Paint leaves a 200 L tank through this part, drawn up by a piston pump above it. Heights are from the tank's floor: the lid sheet's upper face is at 342 mm, and the pump's 25 mm inlet spigot points down at 522 mm, joined by a hose whose clamp needs 15 mm of straight end. A clip-on strainer grips the lower 16 mm and reaches 14 mm below the end; it must not touch the floor. The pump's 22 mm piston sucks on every up stroke, 24 mm long, 280 times a minute. Water-based paint and daily washing; 60 a year.

One hose should fit both ends, so the tube has the spigot's 25 mm outside. With a 1.5 mm wall the bore is 22 mm, the same as the piston, and the paint never moves faster than the piston does, 0.35 m/s at mid-stroke. Thick paint needs that slow suction.

The length is 340 mm. Its lower end stands 31.8 mm above the floor, which leaves the strainer 17.8 mm clear. It must slide down 16 mm to come off for the daily washing, by hand through the lid's hatch; a tube of 355 mm would leave it only 2.8 mm, 13.2 mm too little. The price is paint: about 19 L stays in the tank when the pump starts to draw air, where the longer tube would leave about 10 L. The upper end stands 29.8 mm above the lid, twice what the clamp needs, so the weld at the lid stays reachable.

Stainless 304 stands the paint and the washing. The tube is only sawn and deburred inside and out, so that hose and strainer slide on unhurt, then welded into the lid and passivated. The model shows the deburring as 0.3 mm chamfers on both ends.

The model, in CadQuery:

```python
"""Dip tube."""

import cadquery as cq

EDGE_BREAK = 0.3  # dressed by hand on the open cut edges of pieces too large to tumble
DIP_LENGTH = 340  # the strainer needs 16 below it to slide off over the tank's floor

DIP_TUBE = {"type": "tube", "d": 25, "wall": 1.5}

# A sawn length along X about the origin
piece = (
    cq.Workplane("YZ")
    .workplane(offset=-DIP_LENGTH / 2)
    .circle(DIP_TUBE["d"] / 2)
    .circle(DIP_TUBE["d"] / 2 - DIP_TUBE["wall"])
    .extrude(DIP_LENGTH)
)

# Bench work after cutting
result = piece.faces("<X or >X").edges().chamfer(EDGE_BREAK)
```
